Please design the seal between a cast connector box and its flat 6 mm steel lid; 300 a year. Positions count from the middle of the box's rim.

The rim is 320 x 140 mm outside, with 7 mm corner radii, and 7 mm wide along its sides. It widens at six M8 lid screws, at (±146, ±56) and (0, ±56). The corner bosses reach in to x = 133 and y = 43; the two middle ones are 24 mm wide and reach in to y = 44. On each screw a steel washer, 16 mm across and 1.6 mm thick, lies between rim and lid and sets the gap. These washers must not wander while the lid is offered up.

The box stands in mill dust and gets splashed (IP54). Its rim is upright, so the lid goes on from the side. The lid comes off for service and must seal again. Wires run close inside the rim, so nothing may hang into the opening.

The washers fix the gap at 1.6 mm, so the seal has to be soft and thicker than that. Closed-cell EPDM foam, 2.5 mm thick, is squeezed by 0.9 mm, or 36%. That takes up an uneven rim, while the washers keep the screws from crushing it. Closed cells do not soak up water.

It is one ring without joints. Its outside follows the lid and its inside follows the rim, bosses included, so no foam hangs into the opening. The ring is glued to the rim: loose on an upright face, it would sag into the opening and take the washers along. The lid's side gets no glue, so the lid still comes off. The six holes are 16 mm, the washers' own diameter: each washer sits in its hole, with a dab of the same glue behind it against tipping out, and stays there while the lid goes on. The narrowest strip left is 4 mm, between the middle holes and the opening; along the sides it is 7.

A steel-rule die cuts outline, opening and holes in one stroke, and is cheap enough for a few hundred a year.

The part in CadQuery (millimetres):

```python
"""Box gasket."""

import cadquery as cq

DUCT_W = 320
DUCT_H = 140
BOX_WALL = 8
GASKET = 2.5
STOP_WASHER_D = 16
BOX_SCREWS = [(sx * 146, sy * 56) for sx in (1, -1) for sy in (1, -1)]
LID_SCREWS, MID_BOSS_R = BOX_SCREWS + [(0, y) for _, y in BOX_SCREWS[:2]], 12


def box_opening():
    """The box's inside, with a boss for each screw."""
    w, h, boss = DUCT_W / 2 - BOX_WALL + 1, DUCT_H / 2 - BOX_WALL + 1, 20
    mid = LID_SCREWS[-2][1] - MID_BOSS_R
    mid_bosses = (
        cq.Workplane("XY")
        .pushPoints([(0, h), (0, -h)])
        .rect(2 * MID_BOSS_R, 2 * (h - mid))
        .extrude(GASKET)
    )
    opening = (
        cq.Workplane("XY")
        .rect(2 * w, 2 * (h - boss))
        .extrude(GASKET)
        .union(cq.Workplane("XY").rect(2 * (w - boss), 2 * h).extrude(GASKET))
        .cut(mid_bosses)
    )
    quarter = [(w, h - boss, 6), (w - boss, h - boss, 8), (w - boss, h, 6), (MID_BOSS_R, h, 6), (MID_BOSS_R, mid, 8)]
    for x, y, r in quarter:
        opening = (
            opening.edges("|Z")
            .filter(lambda e: abs(abs(e.Center().x) - x) < 0.01 and abs(abs(e.Center().y) - y) < 0.01)
            .fillet(r)
        )
    return opening


LID_R = 7

result = (
    cq.Workplane("XY")
    .rect(DUCT_W, DUCT_H)
    .extrude(GASKET)
    .edges("|Z")
    .fillet(LID_R)
    .faces(">Z")
    .workplane(origin=(0, 0, GASKET))
    .pushPoints(LID_SCREWS)
    .hole(STOP_WASHER_D)
    .cut(box_opening())
)
```
